- One of two plates that hold a conveyor's idler and let it move 2.5 mm outward to tighten the belt.
- Datum: idler axis at the plate's outer face; x toward the bed, depth inward.
- Fixed axle: its end is 4.4 mm across with two flats 3 mm apart, and must not turn. Its shoulder is at depth 2.1; the 19 mm roller starts at 2.3.
- Bed: starts at x 16, or 18.5 with the belt tightened. Its side slot is 10 mm high to depth 5.5, then 13.4 mm high to 8.1.
- In the slot's floor, a 90° conical seat, 7 mm across, lies at x 28.5, or 31 when tightened.
- A locking screw, M2.5, comes up through the bed at x 26.5, depth 3.4.
- Loads: 20 N from the belt, and up to 140 N if its return run jams; 100 N downward from a hand.
- Made 200 times a year for dry indoor use.

Only 2.1 mm is free outside the axle's shoulder, but the bed's slot is 8.1 mm deep. The plate is therefore a 2 mm cheek round the axle and an 8 mm thick tongue in the slot, milled in one piece from 6061-T6. A hole of 4.48 x 3.08 mm takes the flatted axle and stops it turning.

The tongue is 18.3 mm long, and 15.8 mm stay in the bed at full take-up. There a 100 N hand bends it with 100 × 18.5 / 131 = 14 MPa. Its 13 mm head keeps it from pulling out sideways.

An M5 thread at x 31 holds a cone-point screw. It meets the bed's seat 2.5 mm off centre and wedges the plate outward. The cross hole for the lock screw leaves 0.75 mm walls to the M5 threads, and the tongue's end wall is 0.8 mm; the belt loads the plate with 20 N in normal running, and the jam needs a test.

The other M5 thread, the notch and the two small marks have no duty here.

CAD program (CadQuery, mm):

```python
"""Near idler plate."""

import cadquery as cq

EDGE = 0.3  # broken edges and lead-ins
SLOT_H, SLOT_LIP = 10, 5.5  # mouth of the T-slot in each side
LOCK_M = 2.5
LOCK_INSET = 3.4
SIDE_H, SIDE_T, CHEEK_T = 18.5, 8, 2
BLOCK_X, SHOULDER_X, TONGUE_END = 11, 16, 34.3
SLIDE_PLAY = 0.1
TONGUE_H, NECK_T = SLOT_H - SLIDE_PLAY, SLOT_LIP + SLIDE_PLAY / 2
HEAD_H, HEAD_X = 13, 20.5  # T-head of the tongue
TONGUE_LEAD_IN = 0.4  # round the tongue's end
MOUNT_M, MOUNT_X = 5, (22, 31)
LOCK_X = sum(MOUNT_X) / 2
NOTCH_W, NOTCH_FLOOR, NOTCH_ANGLE = 5.6, 7.6, 135
NOTCH_R = 0.8  # corners of the notch
DIMPLE_D, DIMPLE_AT, NICK, NICK_AT, NICK_ANGLE, MARK_DEPTH = 2.2, (-4.2, 3.1), (3, 1.2), (-1.8, 4.7), 125, 0.8
AXLE_END_D, AXLE_FLATS, AXLE_PLAY = 4.4, 3, 0.08  # flatted ends
AXLE_HOLE = (AXLE_END_D + AXLE_PLAY, AXLE_FLATS + AXLE_PLAY, 0.8)


def rounded_block(length, width, radius):
    """A block as thick as the cheek, with rounded upright edges, standing on the origin."""
    return (
        cq.Workplane("XY")
        .box(length, width, CHEEK_T, centered=(True, True, False))
        .edges("|Z")
        .fillet(radius)
    )


def side_plate():
    """The plate without its axle hole and marks: origin on the idler's axis in the outer face, tongue toward +X, Y down, Z inward."""
    notch = (
        rounded_block(NOTCH_W, NOTCH_W, NOTCH_R)
        .translate((NOTCH_FLOOR + NOTCH_W / 2, 0, 0))
        .rotate((0, 0, 0), (0, 0, 1), NOTCH_ANGLE)
    )
    plate = (
        cq.Workplane("XY")
        .circle(SIDE_H / 2)
        .extrude(CHEEK_T)
        .union(cq.Workplane("XY").box(BLOCK_X, SIDE_H, CHEEK_T, centered=(False, True, False)))
        .cut(notch)
    )
    for x0, x1, high, z0 in (
        (BLOCK_X, SHOULDER_X, SIDE_H, 0),
        (SHOULDER_X, TONGUE_END, TONGUE_H, 0),
        (HEAD_X, TONGUE_END, HEAD_H, NECK_T),
    ):
        plate = plate.union(
            cq.Workplane("XY", origin=(x0, 0, z0)).box(x1 - x0, high, SIDE_T - z0, centered=(False, True, False))
        )
    lock = (
        cq.Workplane("XZ", origin=(LOCK_X, 0, LOCK_INSET))
        .circle(LOCK_M / 2)
        .extrude(SIDE_H / 2, both=True)
    )
    return (
        plate.faces(">X")
        .edges("not <Z")
        .chamfer(TONGUE_LEAD_IN)
        .faces("<Z")
        .workplane(origin=(0, 0, 0))
        .pushPoints([(x, 0) for x in MOUNT_X])
        .cskHole(MOUNT_M, MOUNT_M + 0.5, 90)
        .cut(lock)
    )


def idler_plate():
    return (
        side_plate()
        .cut(rounded_block(*AXLE_HOLE))
        .edges(
            cq.selectors.BoxSelector(
                (-AXLE_END_D, -AXLE_END_D, CHEEK_T - EDGE),
                (AXLE_END_D, AXLE_END_D, CHEEK_T + EDGE),
            )
        )
        .chamfer(EDGE)
    )


dimple = cq.Workplane("XY").center(*DIMPLE_AT).circle(DIMPLE_D / 2).extrude(MARK_DEPTH)
nick = cq.Workplane("XY").center(*NICK_AT).slot2D(*NICK, NICK_ANGLE).extrude(MARK_DEPTH)

result = idler_plate().cut(dimple).cut(nick)
```
